This part holds one motor of a racing quadcopter out from the body. Measured in mm from the rotor axis, with x toward the body, the motor's M3 screws sit in crossed pairs at 16 and 19 pitch, 45 degrees to x, round an 8 mm shaft clip. At x = 78.5 and 88.5, y = ±6.5, M3 screws clamp the part between a plate above and 5.5 mm hexagon standoffs below. A cover hangs underneath on M3 screws at (34.5, ±5.5), with a speed controller between x = 40 and 68; three 20 AWG leads reach it from the motor above. Thrust is 12 N, with at most 2 mm of lift, and a landing puts 50 N down on the axis without leaving a bend. Every gram counts, and glass and carbon fibre are barred. The yearly need is 400.

Stiffness for little mass points to a deep section with its middle removed. I take 3 mm 7075-T6 sheet and mill pockets from below to a 0.8 mm skin, leaving flanges along both edges and full-depth ribs at the cover screws and the outer root screws.

The beam widens from about 13.7 mm at the neck to about 24 mm near the root. Its worst section, at x = 68, has about 26.5 mm⁴, so the landing gives 50 x 68 x 1.93 / 26.5 = 248 MPa, half of what the alloy holds. Lift at full thrust is about 1 mm.

Four 3.2 mm slots in the pad reach from 16 to 19 mm pitch, so either pair fits on either diagonal. The centre hole is 8.5 mm. Seats 6.8 mm wide and 1 mm deep locate the standoffs. The leads drop through a 17.5 x 3 mm slot into the longest pocket. Bumpers of 18 mm radius guard the pad's outer edge.

CAD program (FreeCAD, mm):

```python
"""Arm."""

import math

import FreeCAD as App
import Part
from FreeCAD import Vector

HOLE = 3.2
LEAD_IN = 0.3
SKIN, POCKET_R = 0.8, 2
CHANNELS = [((20, 4.5), (31, 5.5)), ((38, 6.5), (70, 8.5)), ((81, 2.2), (91.5, 2.2))]  # x and half the width at each end
FAN_R, FAN_HUB_R, SPOKE_W = 14, 4, 5.6
INSIDE_R = 1.5
ARM_T = 3
PAD_R, BUMPER_R, BUMPER_FROM, BUMPER_TO, BUMPER_RAMP = 15.5, 18, 101, 163, 7
NOTCH_X, NOTCH_HALF = 15, 3.5
NECK, HIP, NECK_R, HIP_R = (12, 6), (66, 12), 10, 40
SHAFT_HOLE = 8.5
MOTOR_PITCHES, MOTOR_CROSS = (16, 19), 45  # standard 16 x 19 mm M3 motor base
COVER_SCREW_X, COVER_SCREW_Y = 34.5, 5.5
WIRE_SLOT_X, WIRE_SLOT = 50, (17.5, 3)
ROOT_XS, ROOT_Y, PILLAR_R = (78.5, 88.5), 6.5, 5
ROOT_HALF = ROOT_Y + PILLAR_R
SEAT_D, SEAT_DEPTH = 6.8, 1  # the standoffs end in these seats and dowel the cover to the arm
UP = Vector(0, 0, 1)


def polar(radius, angle):
    return radius * math.cos(math.radians(angle)), radius * math.sin(math.radians(angle))


def line(start, end):
    return Part.LineSegment(Vector(*start, 0), Vector(*end, 0)).toShape()


def arc(radius, start, end, x=0):
    """An arc about (x, 0) between two angles."""
    points = [Vector(*polar(radius, angle), 0) + Vector(x, 0, 0) for angle in (start, (start + end) / 2, end)]
    return Part.Arc(*points).toShape()


def prism(edges, height):
    return Part.Face(Part.Wire(edges)).extrude(Vector(0, 0, height))


def upright_edges(solid):
    return [e for e in solid.Edges if e.BoundBox.ZLength > 1]


def corners_at(solid, points):
    """The upright edge nearest to each point."""
    edges = upright_edges(solid)
    return [min(edges, key=lambda e: math.hypot(e.CenterOfMass.x - x, e.CenterOfMass.y - y)) for x, y in points]


def beam(half, height):
    """A block symmetric about the x axis, from half its outline."""
    points = [(x, -y) for x, y in half] + list(reversed(half))
    return prism([line(a, b) for a, b in zip(points, points[1:] + points[:1])], height)


def slot(spacing, width):
    """A through slot along x, with its end centres spacing apart."""
    x, y = spacing / 2, width / 2
    return prism([line((-x, -y), (x, -y)), arc(y, -90, 90, x), line((x, y), (-x, y)), arc(y, 90, 270, -x)], ARM_T)


ARM_ROOT_HOLES = [(x, side * ROOT_Y) for x in ROOT_XS for side in (1, -1)]
COVER_HOLES = [(COVER_SCREW_X, side * COVER_SCREW_Y) for side in (1, -1)]


def at_height(z, points):
    return [Vector(x, y, z) for x, y in points]


def arm_channels():
    """Pockets along the beam, between flanges that widen toward the root; full-depth ribs stay at the cover screws and the outer
    root screws. The motor leads run along the arm's top, come down through the wire slot and lie in the longest, above the speed controller."""
    channels = []
    for half in CHANNELS:
        channel = beam(half, ARM_T - SKIN)
        channels.append(channel.makeFillet(POCKET_R, upright_edges(channel)))
    return channels


def pad_fan():
    """One of four pockets between the spokes that carry the motor slots."""
    hub = SPOKE_W / 2 / math.sin(math.radians(MOTOR_CROSS))
    spread = MOTOR_CROSS - math.degrees(math.asin(SPOKE_W / 2 / FAN_R))
    fan = prism([line((hub, 0), polar(FAN_R, -spread)), arc(FAN_R, -spread, spread), line(polar(FAN_R, spread), (hub, 0))], ARM_T - SKIN)
    fan = fan.makeFillet(POCKET_R, corners_at(fan, [polar(FAN_R, spread), polar(FAN_R, -spread)]))
    return fan.makeFillet(FAN_HUB_R, corners_at(fan, [(hub, 0)]))


root_end = ROOT_XS[1] + PILLAR_R
foot_angle = BUMPER_FROM - BUMPER_RAMP
ramp_foot = polar(PAD_R, foot_angle)

# the pad, with a bumper each side of the notch at its tip
pad = prism([
    arc(PAD_R, -foot_angle, foot_angle),
    line(ramp_foot, polar(BUMPER_R, BUMPER_FROM)),
    arc(BUMPER_R, BUMPER_FROM, BUMPER_TO),
    line(polar(BUMPER_R, BUMPER_TO), (-NOTCH_X, NOTCH_HALF)),
    line((-NOTCH_X, NOTCH_HALF), (-NOTCH_X, -NOTCH_HALF)),
    line((-NOTCH_X, -NOTCH_HALF), polar(BUMPER_R, -BUMPER_TO)),
    arc(BUMPER_R, -BUMPER_TO, -BUMPER_FROM),
    line(polar(BUMPER_R, -BUMPER_FROM), polar(PAD_R, -foot_angle)),
], ARM_T)
arm = pad.fuse(beam([NECK, HIP, (ROOT_XS[0], ROOT_HALF), (root_end, ROOT_HALF)], ARM_T)).removeSplitter()
for (x, y), radius in ((NECK, NECK_R), (HIP, HIP_R), (ramp_foot, INSIDE_R), ((-NOTCH_X, NOTCH_HALF), INSIDE_R), ((root_end, ROOT_HALF), PILLAR_R)):
    arm = arm.makeFillet(radius, corners_at(arm, [(x, y), (x, -y)]))

motor_slot = slot((MOTOR_PITCHES[1] - MOTOR_PITCHES[0]) / 2, HOLE).translated(Vector(sum(MOTOR_PITCHES) / 4, 0, 0))
openings = [motor_slot.rotated(Vector(), UP, MOTOR_CROSS + 90 * i) for i in range(4)]
openings.append(slot(WIRE_SLOT[0] - WIRE_SLOT[1], WIRE_SLOT[1]).translated(Vector(WIRE_SLOT_X, 0, 0)))
openings.append(Part.makeCylinder(SHAFT_HOLE / 2, ARM_T))
openings += [Part.makeCylinder(HOLE / 2, ARM_T, p) for p in at_height(0, ARM_ROOT_HOLES + COVER_HOLES)]
arm = arm.cut(openings)
arm = arm.cut([Part.makeCone(HOLE / 2, HOLE / 2 + LEAD_IN, LEAD_IN, p) for p in at_height(ARM_T - LEAD_IN, ARM_ROOT_HOLES + COVER_HOLES)])

fan = pad_fan()
arm = arm.cut(arm_channels() + [fan.rotated(Vector(), UP, 90 * i) for i in range(4)])
arm = arm.cut([Part.makeCylinder(SEAT_D / 2, SEAT_DEPTH, p) for p in at_height(0, ARM_ROOT_HOLES)])

result = arm
Part.show(result)
```
